- Pivot for the lower eye of an air cylinder that rocks two screw hoppers, inside a column.
- Datum: inner face of the column's near wall, 4 mm steel with a 6.6 mm hole on the pivot's axis. The far wall's inner face is at 142 mm.
- Cylinder eye: 16 mm wide, 8 mm bore, centred at 38.3 mm. It must stay there and swing freely.
- A spacer from the far wall ends at 46.5 mm and has an 8 mm seat, 12 mm deep, facing this part.
- Load: 20 mm bore at 7 bar, so 220 N across the axis, reversing as the hoppers rock.
- Fitted from inside, fastened from outside.
- One per machine, 60 a year.

The eye sits off centre between the walls, so the part is distance piece and pivot in one. A 16 mm shoulder, 30.1 mm long, stands on the near wall and ends 0.2 mm short of the eye. From there a 7.96 mm journal runs 26 mm, through the eye and 9.6 mm into the spacer's seat.

Taken as a beam on both walls, the near reaction is 220 × 103.7 / 142 = 161 N. At the eye that gives 161 N × 38.3 mm = 6.2 N m, or about 124 MPa in the journal. Drawn 11SMnPb30 carries this well, so no heat treatment is needed.

The wide end has an M6 thread 14 mm deep for a screw from outside the column. The journal's tip is tapered to find the seat. Pin and spacer are joined through the eye before they enter the column: end to end they take 56.1 + 95.5 = 151.6 mm, and the walls leave only 142 mm. Joined, they slide in with the cylinder through the column's open back. The pin is turned from bar and zinc plated.

The part in build123d (millimetres):

```python
"""Foot pin."""

import math
from functools import cache
from build123d import *

Z = Vector(0, 0, 1)
CUT = Mode.SUBTRACT
PITCH = {3: 0.5, 4: 0.7, 5: 0.8, 6: 1, 8: 1.25, 10: 1.5}
WALL, SHEET = 4, 1.5
COLUMN_HALF = 75
PIVOT = Vector(-66, -46, 803)
HOPPER_ANGLE = 29
SLOT, RAIL_T, SHIM = 4.6, 5, 0.5  # takes shanks to 4.2; shims set the hopper's slot from 3.6 to 5.6
FOOT_THREAD = 14
TILT_EYE = (-178, -34)
TILT_LUG_T = 8
TILT_Y = SLOT / 2 + RAIL_T + SHIM + SHEET + TILT_LUG_T / 2
TILT_LEAN = 12.5
TILT_LENGTH = 312
LOWER_HOPPER = Pos(PIVOT) * Rot(0, -HOPPER_ANGLE, 0)


def point(frame, *at):
    return (frame * Pos(*at)).position


EYE = point(LOWER_HOPPER, TILT_EYE[0], TILT_Y, TILT_EYE[1])
TILT_AXIS = Vector(-math.sin(math.radians(TILT_LEAN)), 0, math.cos(math.radians(TILT_LEAN)))
FOOT = EYE - TILT_AXIS * TILT_LENGTH


def outline(points):
    """A sketch through (u, v) or (u, v, corner radius)."""
    corners = []
    for before, here, after in zip(points[-1:] + points[:-1], points, points[1:] + points[:1]):
        p = Vector(*here[:2])
        if len(here) < 3:
            corners.append([p])
            continue
        u, v, r = (Vector(*before[:2]) - p).normalized(), (Vector(*after[:2]) - p).normalized(), here[2]
        half = math.radians(u.get_angle(v)) / 2
        corners.append([p + u * (r / math.tan(half)), p + (u + v).normalized() * (r / math.sin(half) - r), p + v * (r / math.tan(half))])
    with BuildSketch(mode=Mode.PRIVATE) as sketch:
        with BuildLine():
            for corner, following in zip(corners, corners[1:] + corners[:1]):
                if len(corner) == 3:
                    ThreePointArc(*corner)
                if (following[0] - corner[-1]).length > 1e-6:
                    Line(corner[-1], following[0])
        make_face()
    return sketch.sketch


def turned(points, mode=Mode.ADD):
    """A profile of (diameter, z), revolved about z."""
    revolve(Plane.XZ * outline([(p[0] / 2, *p[1:]) for p in points]), Axis.Z, mode=mode)


def spot(at, way):
    return Plane(origin=at, z_dir=way).location


def pegs(points, way, d, length, mode=Mode.ADD):
    with Locations([spot(p, way) for p in points]):
        Cylinder(d / 2, length, align=(Align.CENTER, Align.CENTER, Align.MIN), mode=mode)


def holes(points, way, d, depth):
    pegs(points, way, d, depth, CUT)


def tapped(points, way, size, depth):
    """Blind threads, drilled three pitches deeper. size: metric coarse, or (diameter, pitch)."""
    d, pitch = size if isinstance(size, tuple) else (size, PITCH[size])
    holes(points, way, d, depth)
    holes(points, way, round(d - pitch, 1), depth + 3 * pitch)


FOOT_NEAR = FOOT.Y - 8.2 + COLUMN_HALF - WALL
FOOT_PIN_PROFILE = [(0, FOOT_NEAR + 26), (7, FOOT_NEAR + 26), (7.96, FOOT_NEAR + 25.5), (7.96, FOOT_NEAR), (16, FOOT_NEAR), (16, 0.5), (15, 0), (0, 0)]


@cache
def make_foot_pin():
    with BuildPart() as pin:
        turned(FOOT_PIN_PROFILE)
        tapped([(0, 0, 0)], Z, 6, FOOT_THREAD)
    return pin.part


result = make_foot_pin()
```
